This arm carries a drone's left front motor and folds half a turn about a level hinge; 60,000 a year, dry use. Take x outward along the hinge, y rearward and z up from its axis: the motor stands upright at (39.6, -44.3) on a 21 mm base, with M2 threads on 12 and 16 mm circles, and pulls up with 3.2 N. The body offers 12.2 mm bearings at x -16.5 to -15 and -11.8 to -9.4, a 3.05 mm gap inboard of them for end location, and stop faces 2.5 mm below the axis, 6.9 to 8.9 mm from it on either side. Inside the hinge a detent cam, 8.8 mm round with two 2.2 mm ears out to 5 mm radius, turns with the arm, slides 3 mm and passes the wires; a 6.6 mm spring, which reaches out to x 2, presses it toward a seat in the body, whose face is at x -19.55; a hollow rivet through all three holds the spring's outer end, so that the arm bears none of its force and only gives it room; a lamp with a 14.6 x 5 mm lens shines from the lower front edge, and when folded another motor's pod covers everything below z 0 at the motor.

Thrust at 59 mm from the hinge makes 0.19 N m. In a closed box 12 mm wide, 18 mm deep and 1.4 mm thick, that is about 0.5 MPa, and in the hollow journal still under 2 MPa, so stiffness matters more than strength. I mould it in PA6-GF30, open underneath for wires and lamp, and close it with a welded cover.

Under the motor the arm steps up to z 0, because the other pod lies there when folded. The motor sits in a 21.2 mm cup, 3.4 mm deep, and its screws come from below through a 1.4 mm floor.

The root is a hollow 12 mm journal. Its 9 mm bore leaves 1.5 mm of wall round the detent, and two keyways make the detent turn with the arm. At their corners only 0.6 mm of wall is left, but thrust shears it with less than 5 MPa, which is little for PA6-GF30. A 14 mm flange, 2.85 mm thick, locates it endways.

One lug, 5 mm thick and 9 mm out, serves both stops, as half a turn brings it from one face to the other. Thrust presses it down with 3.2 x 44.3 / 7.9 = 18 N.

The model, in CadQuery:

```python
"""Left front arm."""

import math
import cadquery as cq

WALL = 1.2
DRAFT = 0.6                     # degrees
PLAY = 0.2                      # running fits between mouldings
PILOT_S = 1.1
BOSS_S = 3.0
ROTOR_X, ROTOR_Y = 85, 82.5
FRONT_HINGE, FRONT_SKEW, FRONT_FOLD = (30, -60), 26, 180
FRONT_SWEEP = 21                # the open front arm points this far forward
ARM_TOP, ARM_WALL = 9, 1.4
LEDGE, SHEAR = 0.55, 0.2        # a cover's weld: it is sunk onto a ledge, through a step that is this much too narrow on each side
POD_D, POD_R = 24, 0.6
FRONT_WIDTH, FRONT_KNEE = 12, (-25, -31.8)              # the underside rises between these, across the hinge
BARREL_D, BARREL_END, BARREL_FLAT = 17.8, -9, 7.4
BEVEL = (-50, -17.5, 3, 4.2)    # along the front arm from, to; depth, height
LENS_SPAN, LENS_WIDTH, LENS_HEIGHT = (-44, -29.3), 5, 2.3
MOTOR_Z = 5.6                   # seat in the pod
NECK_VENTS, ROOT_VENTS = (-16.3, -12.1, 2.6, 2.1, 3), (-54, -43.5, -5.6, 2.8, 5)    # from, to, lowest, pitch, count
RAMP, CREST, OVERRUN = 0.036, 3, 10                     # mm a degree; in degrees, half the crest's flat and the run past a stop
DETENT_D, DETENT_BODY, DETENT_EAR = 8.8, 3.0, 5.0
SPRING_D = 6.6
EAR_W = 2.2
KEY_PLAY = 0.1
WIRE_D = 3.6
JOURNAL_D, FLANGE_D, FLANGE = 12, 14, (-19.4, -16.55)   # front, along the hinge
END_WALL = (-22.9, -19.55)
BARREL_PLATE = -7.7
LUG_R = 9
LUG_T = 5
MOTOR_BASE_D = 21
MOTOR_HOLES = [(6, 0), (-6, 0), (0, 8), (0, -8)]        # M2 on 12 and 16 mm
MOTOR_WIRES = (-5.8, 5.2)
LIGHT_HOLE = -6.3
FRONT_LIGHT = (-39, 5.3, -2.6)
TOP = cq.Plane.XY()
SIDE = cq.Plane.YZ()                                    # sketch y, z; depth along x


def lean(height, draft=DRAFT):
    return abs(height) * math.tan(math.radians(draft))


def turned(point, angle, about=(0, 0)):
    c, s = math.cos(math.radians(angle)), math.sin(math.radians(angle))
    return (about[0] + point[0] * c - point[1] * s, about[1] + point[0] * s + point[1] * c, *point[2:])


def between(table, at):
    """Straight-line reading of a table of two (place, value)."""
    (a, u), (b, v) = table
    return u + (v - u) * (at - a) / (b - a)


def rect(x0, x1, y0, y1):
    return [(x0, y0), (x1, y0), (x1, y1), (x0, y1)]


def inset(points, by):
    """The outline moved inward. A point's third number is its corner radius."""
    n = len(points)
    way = math.copysign(1, sum(points[i - 1][0] * p[1] - p[0] * points[i - 1][1] for i, p in enumerate(points)))
    moved = []
    for i, p in enumerate(points):
        here = cq.Vector(*p[:2])
        a = (here - cq.Vector(*points[i - 1][:2])).normalized()
        b = (cq.Vector(*points[(i + 1) % n][:2]) - here).normalized()
        turn = way * a.cross(b).z
        q = here + (b - a) * (by / turn)
        r = p[2] if len(p) > 2 else 0
        moved.append((q.x, q.y, r and max(r - math.copysign(1, turn) * by, 0.25)))
    return moved


def sketch(points, at=0, on=TOP):
    """A closed outline with rounded corners."""
    outline = cq.Workplane(on).workplane(offset=at)
    for i, p in enumerate(points):
        here, r = cq.Vector(*p[:2]), p[2] if len(p) > 2 else 0
        a, b = ((cq.Vector(*points[k % len(points)][:2]) - here).normalized() for k in (i - 1, i + 1))
        half = a.getAngle(b) / 2
        reach = r / math.tan(half)
        start = here + a * reach
        outline = outline.lineTo(start.x, start.y) if i else outline.moveTo(start.x, start.y)
        if r:
            middle = here + (a + b).normalized() * (r / math.sin(half) - r)
            end = here + b * reach
            outline = outline.threePointArc((middle.x, middle.y), (end.x, end.y))
    return outline.close()


def lofted(*levels, on=TOP):
    """A solid through (outline, height) levels."""
    return cq.Workplane(obj=cq.Solid.makeLoft([sketch(points, at, on).val() for points, at in levels], True))


def prism(points, start, end, draft=DRAFT, on=TOP):
    """The outline at start, extruded to end and narrowing by the draft."""
    if not draft:
        return sketch(points, start, on).extrude(end - start)
    return lofted((points, start), (inset(points, lean(end - start, draft)), end), on=on)


def spindle(profile, at=(0, 0), on=TOP):
    """A solid of revolution from (diameter, height) points."""
    outline = [(0, profile[0][1]), *[(p[0] / 2, *p[1:]) for p in profile], (0, profile[-1][1])]
    solid = sketch(outline, 0, cq.Plane.XZ()).revolve(360, (0, 0, 0), (0, 1, 0)).val()
    return cq.Workplane(obj=solid.moved(cq.Location(on) * cq.Location(cq.Vector(at[0], at[1], 0))))


def post(at, d, start, end, draft=DRAFT, on=TOP):
    """A round pin, d across at start."""
    return spindle([(d, start), (d - 2 * lean(end - start, draft), end)], at, on)


def arm_point(along, across, r=0):
    """From the front motor, along its arm and rearward across it, in the frame of the hinge."""
    return turned((along, across, r), -FRONT_SWEEP - FRONT_SKEW, FRONT_POD)


FRONT_POD = turned((ROTOR_X - FRONT_HINGE[0], -ROTOR_Y - FRONT_HINGE[1]), -FRONT_SKEW)
ARM = cq.Plane(origin=(*FRONT_POD, 0), xDir=(*turned((1, 0), -FRONT_SWEEP - FRONT_SKEW), 0), normal=(0, 0, 1))


def front_plan():
    """The front arm from its root to the neck under the motor."""
    return [arm_point(-62, 0), arm_point(-15.5, 0, 4), arm_point(-8.5, -6), arm_point(-2, -1), arm_point(-2, FRONT_WIDTH),
            arm_point(-48.2, FRONT_WIDTH)]


def barrel_plan(end, front, rear, wall=0):
    """The barrel from above: it runs out in the arm's rear face."""
    face = sorted(arm_point(along, FRONT_WIDTH - wall)[1::-1] for along in (-70, -30))
    return [(end, front), (between(face, front), front), (between(face, rear), rear), (end, rear)]


def front_underside(rise=0):
    """All that lies above the front arm's underside, or above a face so much higher."""
    low, high = FRONT_KNEE[0] + rise / 2, FRONT_KNEE[1] + rise / 2
    return prism([(12, -ARM_TOP + rise), (low, -ARM_TOP + rise, 3 + rise), (high, rise, 3 - rise), (-60, rise), (-60, 12), (12, 12)], -25, 60, 0, SIDE)


def front_bevel(grow=0):
    start, end, depth, height = BEVEL
    return lofted((rect(start + 3 - grow, end - 3 + grow, -2, -0.1 + 1.25 * grow), ARM_TOP - height - 0.2),
                  (rect(start - grow, end + grow, -2, depth + 0.2 + 1.25 * grow), ARM_TOP + 0.2), on=ARM)


def waisted(points, level, low, high):
    """An extrusion that is widest at the mould's parting."""
    return lofted((inset(points, lean(level - low)), low), (points, level), (inset(points, lean(high - level)), high))


def pod(at, bottom):
    return spindle([(POD_D, bottom, POD_R), (POD_D - 2 * lean(ARM_TOP - bottom), ARM_TOP)], at)


def front_body():
    barrel = post((0, 0), BARREL_D, BARREL_END - 1, 26, 0, SIDE).intersect(
        waisted(barrel_plan(BARREL_END, -BARREL_FLAT, 10), 0, -ARM_TOP, ARM_TOP))
    return (
        waisted(front_plan(), 0, -ARM_TOP, ARM_TOP)
        .union(pod(FRONT_POD, 0))
        .intersect(front_underside())
        .cut(front_bevel())
        .union(barrel)
    )


REBATES = [(ARM_WALL - LEDGE - 0.05, WALL / 2), (ARM_WALL - LEDGE + SHEAR, WALL)]


def pod_room(at, wall, bottom):
    return post(at, POD_D - 2 * wall + 2 * lean(bottom), bottom, MOTOR_Z - wall)


def pod_seat(at, wall):
    """The cup that the motor stands in, seen from inside the arm."""
    return post(at, POD_D - 3.1 + 2 * wall, MOTOR_Z - wall, ARM_TOP + 1, -DRAFT)


def motor_mount():
    """The motor's seat, screw holes and wire way."""
    floor = cq.Workplane(ARM).workplane(offset=MOTOR_Z - 2)
    return (
        post((0, 0), MOTOR_BASE_D + PLAY, MOTOR_Z, ARM_TOP + 1, -DRAFT, ARM)
        .union(floor.pushPoints(MOTOR_HOLES).circle(2.2 / 2).extrude(3))
        .union(cq.Workplane(ARM).workplane(offset=MOTOR_Z - 2).circle(5.5 / 2).extrude(3))
        .union(cq.Workplane(ARM).workplane(offset=MOTOR_Z - 2).pushPoints([MOTOR_WIRES]).circle(WIRE_D / 2).extrude(3))
    )


def front_room(wall=ARM_WALL):
    """The hollow of the front arm, open underneath."""
    bottom, top = -ARM_TOP - 1, ARM_TOP - wall
    arch = post((0, 0), BARREL_D - 2 * wall, -10, 30, 0, SIDE).union(prism(rect(-10, 30, -7.2, 7.2), bottom, 0, 0))
    barrel = prism(barrel_plan(BARREL_PLATE + wall, wall - BARREL_FLAT - 0.1, 7.5 - wall, wall - lean(bottom)), bottom, ARM_TOP)
    return (
        prism(inset(front_plan(), wall - lean(bottom)), bottom, top)
        .cut(front_bevel(wall))
        .cut(pod_seat(FRONT_POD, wall))
        .union(pod_room(FRONT_POD, wall, bottom))
        .union(barrel.intersect(arch))
    )


def front_vents():
    """The slots by the motor, which face forward, and those at the root, which face the tail. All run along the hinge."""
    def row(start, end, low, pitch, count, faces, way):
        a, b = (arm_point(*p) for p in zip((start, end), faces))
        plan = [(a[0] - way * 2.3, a[1]), (b[0] - way * (2.3 if way > 0 else 1.7), b[1]), (way * 90, b[1]), (way * 90, a[1])]
        return [prism(plan, low + i * pitch - pitch / 4, low + i * pitch + pitch / 4, 0) for i in range(count)]
    return row(*NECK_VENTS, (0, -2.9), -1) + row(*ROOT_VENTS, (FRONT_WIDTH, FRONT_WIDTH), 1)


FRONT_SEAT = cq.Plane(origin=(END_WALL[1], 0, 0), xDir=(0, 0, 1), normal=(-1, 0, 0))


def front_cam_bore():
    """Room for a detent cam: the cam's bore with two keyways, and the way of its spring."""
    mouth, through = END_WALL[1] - FLANGE[0], END_WALL[1] - BARREL_PLATE - ARM_WALL - 0.5
    lift = RAMP * (FRONT_FOLD / 2 - 2 * CREST)          # how far the cam rises from a stop to the crest
    depth = lift + 2 * RAMP * OVERRUN                   # from the seat's face to the cam's, with the arm on a stop
    floor, half = -depth - DETENT_BODY - lift - 0.3, (EAR_W + KEY_PLAY) / 2
    bore = DETENT_D + PLAY
    keyways = prism(rect(-half, half, -DETENT_EAR - PLAY, DETENT_EAR + PLAY), floor, mouth, -0.5, FRONT_SEAT)
    return spindle([(bore + 0.4, mouth), (bore + 2 * lean(floor), mouth - 0.3), (bore, floor), (SPRING_D + 0.6, floor),
                    (SPRING_D + 0.5, through)], on=FRONT_SEAT).union(keyways)


def lens_notch():
    return prism(rect(*LENS_SPAN, -1, LENS_WIDTH), -ARM_TOP - 1, LENS_HEIGHT - ARM_TOP, 0, ARM)


def front_cover_top(rise, draft=0.3):
    """All that lies above the inner face of the front arm's cover."""
    corners = [(-65, rise / 2), (-30, rise / 2), (-10, -20), (20, -20), (20, 20), (-42, 20)]
    over = prism([arm_point(*p) for p in corners], -ARM_TOP, 11, -draft).cut(prism(rect(-20, 30, -1, 20), -13, 13, 1))
    return (
        front_underside(rise)
        .intersect(over)
        .union(post((0, 0), BARREL_D - 2 * rise, -20, 30, 0, SIDE))
        .union(prism(rect(-20, 30, -12, 12), -2.5, 13, -draft))
    )


def make_left_front_arm():
    """Drawn on its hinge, x along the hinge."""
    arm = front_body().cut(front_room())
    for wall, depth in REBATES:
        arm = arm.cut(front_room(wall).cut(front_cover_top(depth)))

    journal = spindle([(FLANGE_D - 0.6, FLANGE[0]), (FLANGE_D, FLANGE[0] + 0.3), (FLANGE_D, FLANGE[1] - 0.1), (JOURNAL_D, FLANGE[1]),
                       (JOURNAL_D, BARREL_END + 0.5)], on=SIDE)
    stop_lug = post((0, 0), 2 * LUG_R, FLANGE[0], FLANGE[1] - 0.1, 0, SIDE).intersect(
        prism(rect(-30, 0, 5, 10), -LUG_T / 2, LUG_T / 2, 0))
    arm = arm.union(journal).union(stop_lug).cut(front_cam_bore()).cut(motor_mount())

    along, across, foot = FRONT_LIGHT
    hole = (along + LIGHT_HOLE, across)
    arm = arm.union(post(hole, BOSS_S, foot, ARM_TOP - 1, -DRAFT, ARM))
    arm = arm.cut(post(hole, PILOT_S + 2 * lean(2), foot, foot + 4, DRAFT, ARM))

    for slot in front_vents():
        arm = arm.cut(slot)
    return arm.cut(lens_notch())


result = make_left_front_arm()
```
